Each of two planet gears in an actuator turns on a fixed pin at up to about 900 rpm, in grease. The pin also locates the carrier on the motor's plate while their screws are tightened. 200,000 are needed a year.

Distances run forward from the carrier's rear face:
- Carrier: aluminium wall from 0 to 4 mm, hole reamed 4.98 mm and countersunk at the rear. The pin must stay fast here.
- Planet: two lined bushes, 5 mm bore, at 4.2 to 12.2 and 18.5 to 26.5 mm. A wheel pressed on outside closes the bore slightly.
- Plate: hole reamed 4.98 mm, from 26.7 to 31.7 mm, where the motor's face begins. The pin must slip in by hand.
- Load when the clutch slips: 217 N at 9 mm and 103 N at 17.5 mm, both across the pin.

One plain pin has to be tight at one end and free everywhere else, so it gets two ground diameters on one blank. Cutting and chamfering it from wire in a header suits 200,000 a year. 16MnCr5 is then case-hardened, for a hard surface under the bushes over a tough core.

The rear 3.7 mm are ground to 5.01 mm, a press of 0.03 in the carrier. The rest is 4.96 mm. That gives 0.04 mm of play in the bushes, enough to survive the wheel's press fit, and 0.02 mm in the plate, so the pin slips in and still locates.

The length is 30 mm. It reaches 3.3 mm into the plate and stops 1.7 mm short of the motor. A 0.5 mm chamfer leads it in.

Held at both ends, the pin sees about 1.4 N m in bending, which is near 120 MPa on 4.96 mm.

CAD program (FreeCAD, mm):

```python
"""Planet pin."""

import math
import FreeCAD as App
import Part
from FreeCAD import Vector

PLANET_BUSH = (5, 7, 8, 10)
CARRIER_WALL = 4
PLANET_HOLE = 4.98
PLANET_PIN_L, PLANET_JOURNAL_D, PLANET_SEAT_D = 30, PLANET_BUSH[0] - 0.04, PLANET_HOLE + 0.03  # the journal keeps its play where the wheel's press fit closes the bush
PLANET_PIN = [(0, 0), (PLANET_SEAT_D / 2, 0, 0.3), (PLANET_SEAT_D / 2, CARRIER_WALL - 0.3), (PLANET_JOURNAL_D / 2, CARRIER_WALL), (PLANET_JOURNAL_D / 2, PLANET_PIN_L, 0.5), (0, PLANET_PIN_L)]


def chamfered(profile):
    """(r, z) points of a profile whose corners may carry a chamfer as a third value."""
    points = []
    for k, (r, z, *size) in enumerate(profile):
        for other in (profile[k - 1], profile[(k + 1) % len(profile)]) if size else ():
            share = size[0] / math.dist((r, z), other[:2])
            points.append((r + (other[0] - r) * share, z + (other[1] - z) * share))
        points += [] if size else [(r, z)]
    return points


def half_section(profile):
    points = [Vector(r, 0, z) for r, z in chamfered(profile)]
    return Part.Face(Part.makePolygon(points + points[:1]))


pin = half_section(PLANET_PIN).revolve(Vector(0, 0, 0), Vector(0, 0, 1), 360)

result = pin
Part.show(result)
```
